Two loaded cassettes and their tray, 150 N together, stand on this floor of a recess in a robot's cabinet. Measure from the middle of its front edge. Below it, the cabinet's 1.5 mm steel skin forms a wall 580 mm wide outside with 90 mm corner radii. For the first 130 mm that wall ends under the floor; further back it rises past it on both sides. The recess's own sheet wall stands on the floor: its back is 205 mm in and 380 mm wide, its cheeks slant out to ± 222 mm at 130 mm, and from there it runs straight to the sides.

Four rubber feet with M6 threads stand at ± 140 mm, 43 and 167 mm in. Two sensor leads pass at ± 83 mm, 105 mm in, each in a grommet for a 12 mm hole. The top must be smooth enough to wipe clean. 200 a year.

This floor ties two sheet walls together, so I cut it from the same kind of sheet, 1.5 mm DC01, and weld it to both before the shell is coated. It stays flat, with no folds to trap dirt.

The outline changes with the wall. At the front it is the full 580 mm with 90 mm corners and lies on the skin's top edge. Behind 130 mm it narrows to 577 mm and fits between the rising sides. It runs 213 mm deep, a few millimetres past the recess's back wall, which leaves an edge to weld on.

Thin sheet is enough because the feet stand close to supported edges, about 40 mm away. One foot carries 37 N, so the moment is 1.5 N m. Even if only 60 mm of width bears it, that is 1,500/(60 × 1.5²/6) = 67 MPa. The screws come up from below through 6.6 mm holes.

The part in build123d (millimetres):

```python
"""Ledge. The middle of its front edge lies at x = 0, y = -515, and its top at z = 415; y runs to the back of the recess."""

from collections import defaultdict, namedtuple
from build123d import *

WIDTH, LENGTH, CORNER = 580, 1030, 90
LEDGE_Z = 415
SIDE, NOSE = WIDTH / 2, LENGTH / 2
CHEEK_Y = 385
RECESS_Y = 310
SHEET = 1.5
NEST_Y = -410
PLACE_X = 83
GROMMET_D = 12
MOUNTS = [(x, y) for x in (-140, 140) for y in (-62, 62)]
X, Y, Z = Vector(1, 0, 0), Vector(0, 1, 0), Vector(0, 0, 1)
UPWARD = (Align.CENTER, Align.CENTER, Align.MIN)
PITCH = {2.5: 0.45, 3: 0.5, 4: 0.7, 5: 0.8, 6: 1, 8: 1.25, 10: 1.5, 12: 1, 16: 1.5}
CLEAR = {2.5: 2.9, 3: 3.4, 4: 4.5, 5: 5.5, 6: 6.6, 8: 9, 10: 11}
Bore = namedtuple("Bore", "at along d depth kind sink", defaults=("plain", 0))


def clear(m, points, along, depth):
    return [Bore(Vector(p), along, CLEAR[m], depth) for p in points]


def drill(holes):
    """Cuts these holes from the part that is being built; threads are plain, at the major diameter."""
    alike = defaultdict(list)
    for h in holes:
        alike[h[2:]].append(Plane(h.at, z_dir=h.along))
    for (d, depth, kind, sink), planes in alike.items():
        with Locations(*planes):
            Cylinder(d / 2, depth, align=UPWARD, mode=Mode.SUBTRACT)
            if kind == "blind":
                Cylinder((d - PITCH[d]) / 2, depth + 2 * PITCH[d], align=UPWARD, mode=Mode.SUBTRACT)
            if sink:
                Cone(sink / 2, d / 2, (sink - d) / 2, align=UPWARD, mode=Mode.SUBTRACT)


def sketch(points, plane=Plane.XY):
    """A closed outline. A third number rounds that corner, or chamfers it if it is negative."""
    with BuildSketch(plane) as s:
        Polygon(*[p[:2] for p in points], align=None)
        for u, v, size in (p for p in points if len(p) > 2 and p[2]):
            corner = s.vertices().sort_by_distance((u, v, 0))[0]
            fillet(corner, size) if size > 0 else chamfer(corner, -size)
    return s.sketch


def prism(points, axis, start, end, mode=Mode.ADD):
    """An outline extruded along x (its points are y, z), y (x, z) or z (x, y)."""
    plane = Plane.YZ.offset(start) if axis == X else Plane.XZ.offset(-start) if axis == Y else Plane.XY.offset(start)
    extrude(sketch(points, plane), end - start, dir=axis, mode=mode)


def rod(d, start, along, length, mode=Mode.ADD):
    with Locations(Plane(start, z_dir=along)):
        Cylinder(d / 2, length, align=UPWARD, mode=mode)


def plate_part(outline, z, t, holes=(), windows=(), rounds=()):
    """A flat plate with windows (outlines), round openings (x, y, d) and holes."""
    with BuildPart() as p:
        prism(outline, Z, z, z + t)
        for window in windows:
            prism(window, Z, z, z + t, Mode.SUBTRACT)
        for x, y, d in rounds:
            rod(d, (x, y, z), Z, t, Mode.SUBTRACT)
        drill(holes)
    return p.part


LEDGE_SCREWS = clear(6, [(x, NEST_Y + y, LEDGE_Z - SHEET) for x, y in MOUNTS], Z, SHEET)

half = [(SIDE, -NOSE, CORNER), (SIDE, -CHEEK_Y), (SIDE - SHEET, -CHEEK_Y), (SIDE - SHEET, 8 - RECESS_Y)]
outline = half + [(-q[0], *q[1:]) for q in half[::-1]]

result = plate_part(outline, LEDGE_Z - SHEET, SHEET, LEDGE_SCREWS, rounds=[(s * PLACE_X, NEST_Y, GROMMET_D) for s in (-1, 1)])
```
